- Joins a machine's work table to the top of its round post.
- Datum: the table's flat underside, on the post's axis.
- Table: six M5 threads, 7 mm deep, on a 110 mm circle, the first 30° from the table's long axis. They are reached from below only.
- Post: pipe 88.9 mm outside, which may come 1 % over size, with a 4 mm wall. Its end stands 11 mm below the datum.
- Load: up to 2.16 kN straight down the axis, at every bottle.
- The table must end up parallel to the post's other end.
- Wiped daily in a drinks room.
- 25 needed yearly.

A load straight down the axis asks little of this flange; holding the table flat asks more. I turn it from stainless 304 hollow bar, 130 mm across and 15 mm thick; a last cut leaves 14 mm.

The pipe sits in a socket 3 mm deep and 89.8 mm across, which accepts pipe at the top of its tolerance and centres it for welding. Behind the socket the bore narrows to 70 mm, so the pipe's end rests on a full shoulder.

Six 5.5 mm holes lie on the 110 mm circle. There the centre of an M5 screw is 10.5 mm from the pipe, enough for a hexagon head and an open spanner. Welding pulls a flange out of true, so the face is cut parallel to the post's other end, and the holes are drilled, after the weld. For that cut I leave 1 mm on the face: the flange is welded 15 mm thick and finished at 14 mm.

CAD program (build123d, mm):

```python
"""Post head, drawn upside down: z = 0 is the face under the table, and z runs down the post."""

import math
from build123d import *

UP = (0, 0, 1)
DOWN = (0, 0, -1)
RIGHT = (1, 0, 0)
CLEAR = {3: 3.4, 4: 4.5, 5: 5.5, 6: 6.6, 8: 9, 10: 11, 12: 13.5}
REBATE_W, REBATE_H = 2.5, 1.6  # for an O-ring under the rim of a sealed flange; this one has none


def place(at, z=UP, x=None):
    """A frame at a point, with its z along a direction."""
    return Plane(at, x_dir=x or (RIGHT if z[2] else UP), z_dir=z).location


def seats(points, way=UP, on=Location()):
    """Frames for screws whose heads lie at the points and look that way."""
    return [on * place(p, way) for p in points]


def polar_point(r, angle):
    return r * math.cos(math.radians(angle)), r * math.sin(math.radians(angle))


def circle_of(d, count, z=0, first=45):
    """Points spaced evenly on a pitch circle."""
    return [(*polar_point(d / 2, first + 360 * k / count), z) for k in range(count)]


SPINDLE_Y = 100
TABLE_T = 12
TABLE_Z = 755
POST_D = 88.9
POST_FLANGE = 130
POST_PCD = 110
POST_HEAD_T = 14
SOCKET = 3  # a welded tube sits so deep in its flange
CENTRE = Pos(0, SPINDLE_Y, 0)
POST_HEAD = CENTRE * place((0, 0, TABLE_Z - TABLE_T), DOWN)
TABLE_SCREWS = seats(circle_of(POST_PCD, 6, POST_HEAD_T, 30), UP, POST_HEAD)  # from below, so that the table's top is plain
HOLES, OUTLINES = [], []
POINT = 0.3


def under(frames, piece=Location(), gap=0):
    """Where holes start in a piece that lies so far under these seats, and which way they run."""
    frames = [piece.inverse() * f * Pos(0, 0, -gap) for f in frames]
    return [(f.position, -f.z_axis.direction) for f in frames]


def sink(where, kind, outline, **sizes):
    """Cuts a hole of this outline (radius, depth) at each spot."""
    with BuildPart() as cutter:
        with BuildSketch(Plane.XZ):
            Polygon((0, 0), *outline, align=None)
        revolve(axis=Axis.Z)
    add([Plane(at, z_dir=way).location * cutter.part for at, way in where], mode=Mode.SUBTRACT)
    HOLES.extend({"kind": kind, "at": at, "way": way, **sizes} for at, way in where)


def drill(where, d, depth, blind=False):
    """Plain holes, right through a wall of that depth or ending in the drill's point."""
    sink(where, "drill", [(d / 2, 0), (d / 2, depth), (0, depth + POINT * d * blind)], d=d, depth=depth, blind=blind)


def contour(start, steps, origin, inward, edge, rounds):
    """The points (radius, z, arc radius) of one side of a turned piece, with its corners broken or rounded."""
    points, z = [], start - origin
    for size, level in steps:
        first, last = size if isinstance(size, tuple) else (size, size)
        points += [p for p in ((first / 2, z), (last / 2, level - origin)) if p not in points[-1:]]
        z = level - origin
    beyond = 1000 * inward
    row = [Vector(*p) for p in ((beyond, points[0][1]), *points, (beyond, z))]
    sign = -1 if inward else 1
    grooves = [(b.Y, c.Y) for a, b, c, d in zip(row, row[1:], row[2:], row[3:])
               if b.X == c.X and c.Y - b.Y <= 4 and a.Y == b.Y and c.Y == d.Y and sign * (a.X - b.X) > 0 and sign * (d.X - c.X) > 0]
    out = []
    for a, b, c in zip(row, row[1:], row[2:]):
        come, go = (b - a).normalized(), (c - b).normalized()
        turn, angle = come.cross(go).Z, math.radians(come.get_angle(go))
        radius = rounds.get(b.Y + origin)
        cut = min(edge, 0.4 * (b - a).length, 0.4 * (c - b).length)
        if radius and sign * turn > 0:
            cut = radius * math.tan(angle / 2)
        elif sign * turn < 0.99 or cut < 0.2 or any(b.Y in g for g in grooves):
            out.append((b.X, b.Y, 0))
            continue
        else:
            radius = 0
        p, q = b - come * cut, b + go * cut
        out += [(p.X, p.Y, 0), (q.X, q.Y, math.copysign(radius, turn))]
    return out


def turned(start, outside, inside=(), origin=0, edge=0.5, rounds=None):
    """A body of revolution. Each step is (diameter, height it runs to); a pair of diameters is a cone.
    Outer corners get a lead-in chamfer of edge, or the radius that rounds gives for their height."""
    outer = contour(start, outside, origin, False, edge, rounds or {})
    inner = contour(start, inside, origin, True, edge, {}) if inside else [(0, outer[0][1], 0), (0, outer[-1][1], 0)]
    with BuildSketch(Plane.XZ) as half:
        with BuildLine():
            for a, b in zip(outer, outer[1:]):
                RadiusArc(a[:2], b[:2], -b[2]) if b[2] else Line(a[:2], b[:2])
            Polyline(outer[0][:2], *[p[:2] for p in inner], outer[-1][:2])
        make_face()
    revolve(half.sketch, Axis.Z)
    OUTLINES.append((outer, inner if inside else []))


def tube_flange(d, t, tube, way, sealed=False):
    """A disc with a socket in its top for a welded pipe, which may be 1 % over size."""
    turned(0, [*[(d - 2 * REBATE_W, REBATE_H)] * sealed, (d, t)], [(way, t - SOCKET), (round(1.01 * tube, 1), t)], edge=0.4 if sealed else 1)


with BuildPart() as head:
    tube_flange(POST_FLANGE, POST_HEAD_T, POST_D, 70)
    drill(under(TABLE_SCREWS, POST_HEAD), CLEAR[5], POST_HEAD_T)

result = head.part
```
